Inside the hollow upper arm of a palletizing robot, a cable bundle of 18 mm needs holding at three places, so 3,000 holders a year.

Each place has a flat pad on the inside of the arm's wall, 81 mm high and 29 mm wide, with round ends. Measured from the middle of the pad, the bundle's centre runs 48 mm away from the wall and 33 mm below, along the arm.

Two M6 x 20 screws come from outside through 14 mm of wall, one above the other, 46 mm apart. Nobody can reach in with a nut or a spanner. The holder is tied to the harness beforehand and drawn in with it through a channel 76 mm wide.

The arm swings all day, so the bundle must not slide or chafe. Damp can get in.

With no access for nuts, the holder itself must carry the threads. The screws reach 20 - 14 = 6 mm into it, so I take 6 mm plate and tap it M6: one diameter of thread.

A laser-cut angle with one bend does the rest. The foot is 82 mm long with the bend, and its flat 70 mm lie on the pad. The tongue stands up from its lower end as a shelf, 42 mm below the screws' middle, and the 18 mm bundle lies on it with its centre at 33 mm.

Two 9 mm holes, 20 mm apart and centred 48 mm from the pad, take a cable tie round the bundle. The shelf is 25 mm wide along the cables.

The angle is 68 mm high, which leaves 8 mm in the 76 mm channel. The inside bend radius is 6 mm, equal to the plate. Tumbling takes off the burrs that would cut the cables, and zinc plating deals with the damp.

CAD program (CadQuery, mm):

```python
"""Upper arm bracket. The origin is the middle of the pad; x points down, y along the arm and z away from the wall."""

import cadquery as cq

BRACKET_PITCH, BRACKET_WIDTH, BRACKET_FOOT, BRACKET_HEEL, BRACKET_T, BEND_RADIUS = 46, 25, 42, 34, 6, 6
TIE_HOLE, TIE_PITCH, TIE_BELOW = 9, 20, 20  # two holes for a cable tie
ARM_BRACKET_H = 68

height = ARM_BRACKET_H
hole_d = 6

t, x = BRACKET_T, BRACKET_FOOT
result = (
    cq.Workplane("XZ")
    .polyline([(-BRACKET_HEEL, 0), (x + t, 0), (x + t, height), (x, height), (x, t), (-BRACKET_HEEL, t)])
    .close()
    .extrude(BRACKET_WIDTH / 2, both=True)
    .edges(cq.selectors.NearestToPointSelector((x + t, 0, 0)))
    .fillet(BEND_RADIUS + t)
    .edges(cq.selectors.NearestToPointSelector((x, 0, t)))
    .fillet(BEND_RADIUS)
    .faces("<Z")
    .workplane(origin=(0, 0, 0))
    .rarray(BRACKET_PITCH, 1, 2, 1)
    .hole(hole_d)
    .faces(">X")
    .workplane(origin=(x + t, 0, height - TIE_BELOW))
    .rarray(1, TIE_PITCH, 1, 2)
    .hole(TIE_HOLE)
)
```
